- Floor plate of a benchtop orbital shaker: drive and chamber stand on it, and it stands on four feet.
- Positions are (x,y) in mm, x from the centreline, y rearward.
- Three crank housings: 43.96 mm spigots at (0,143) and (±103.9,-37), true to 0.1 mm, as a rigid plate links the cranks. Each has three M5 screws on a 56 mm circle, one toward +x.
- Motor bracket: M5 screws at (±62,288) and (±62,310).
- Feet: M8 studs at (±269,-172) and (±269,260).
- Chamber walls: M5 screws from below at x ±257, y -120, 45 and 210.
- Console screws: an 8 mm driver, leaning 35.7°, passes at (±256,-237) and (±256,-269).
- Five M4 earth screws, rear right.
- Room: x ±287, but ±285 inside the console, ahead of y -215; y from -355 (-283 at the sides) to 329.
- Per crank, 60 mm above the plate: 343 N up, 497 N down, 183 N sideways.
- The shaker may weigh 50 kg; 1,500 a year.

The crank seats set the demand here: their centres must be true to 0.1 mm. The outline is laser cut from 8 mm aluminium plate. A portal mill then bores the three 44 mm seats and all the other holes in one set-up, so no re-clamping error comes between them.

At 8 mm the plate gives the M8 feet one diameter of thread, and the M5 housing screws, which the cranks' lift and tilt pull on, more than one. The plate weighs about 367,500 mm² x 8 mm x 2.7 g/cm³ = 7.9 kg. Steel of that thickness would take 23 of the 50 kg.

The wall screws get 6.6 mm clearance holes, because bent flanges vary. The console's access holes are 16 mm. Through 8 mm of plate at 35.7° that leaves 16 cos 35.7° - 8 sin 35.7° = 8.3 mm for a straight driver. The front edge tapers toward the sides to stay inside the console.

The part in OpenSCAD (millimetres):

```openscad
// Base.

$fn = 96;

SIDES = [-1, 1];  // left, right
LOOSE_5 = 6.6;  // clearance hole
WALL_T = 2;
RIDGE = [-264, 137];
SLOPE = 35.7;
BOSS_X = 256;
BOSS_Y = [-44, -70];
BOSS_DEPTH = 20;
ORBIT_Y = 23;
CRANK_CIRCLE = 120;
FOOT_H = 20;
FOOT_X = 269;
FOOT_Y = [-172, 260];
BASE_T = 8;
BASE_SCREW_X = 257;
BASE_SCREW_Y = [-120, 45, 210];
BASE_R = 6;  // corners of the outline
HOUSING_D = 44;
HOUSING_PCD = 56;
BELT_SPAN = 164;
MOTOR_Y = ORBIT_Y + CRANK_CIRCLE + BELT_SPAN;
MOUNT_HOLES = [for (s = SIDES, y = [-19, 3]) [s * 62, y]];

function ring(diameter, count, start = 0) =
    [for (k = [0 : count - 1])
        let (a = start + 360 * k / count)
        diameter / 2 * [cos(a), sin(a)]];

function both_sides(half) =
    concat(half, [for (i = [len(half) - 1 : -1 : 0]) [-half[i][0], half[i][1]]]);

// where the axis of a console screw, y along the sloping face, meets the middle of the base
function access_y(y) =
    let (
        depth = BOSS_DEPTH + WALL_T,
        screw_y = RIDGE[0] + y * cos(SLOPE) + depth * sin(SLOPE),
        screw_z = RIDGE[1] + y * sin(SLOPE) - depth * cos(SLOPE)
    )
    screw_y + (screw_z - FOOT_H - BASE_T / 2) * tan(SLOPE);

CRANKS = [for (p = ring(2 * CRANK_CIRCLE, 3, 90)) [0, ORBIT_Y] + p];
HOUSING_SCREWS = ring(HOUSING_PCD, 3);
FEET = [for (s = SIDES, y = FOOT_Y) [s * FOOT_X, y]];
BASE_SCREWS = [for (s = SIDES, y = BASE_SCREW_Y) [s * BASE_SCREW_X, y]];
WELL_SCREWS = [for (c = CRANKS, p = HOUSING_SCREWS) c + p];
MOUNT_SCREWS = [for (p = MOUNT_HOLES) [0, MOTOR_Y] + p];
EARTHS = [for (k = [0 : 4]) [178 + 18 * k, 315]];  // one screw for each earth lead
ACCESS_D = 16;
ACCESS = [for (s = SIDES, y = BOSS_Y) [s * BOSS_X, access_y(y)]];  // a driver reaches them from below

module holes(places, d) {
    for (p = places)
        translate(p) circle(d = d);
}

module plan() {
    // outer corners, then the shallow inner ones
    offset(r = BASE_R) offset(delta = -BASE_R)
        offset(r = -BASE_R) offset(delta = BASE_R)
            polygon(both_sides([[72, -353.5], [284, -280.5], [284, -225], [286, -200], [286, 328]]));
}

module base() {
    linear_extrude(height = BASE_T)
        difference() {
            plan();
            holes(CRANKS, HOUSING_D);
            holes(BASE_SCREWS, LOOSE_5);
            holes(ACCESS, ACCESS_D);
            holes(EARTHS, 4);
            holes(concat(WELL_SCREWS, MOUNT_SCREWS), 5);
            holes(FEET, 8);
        }
}

base();
```
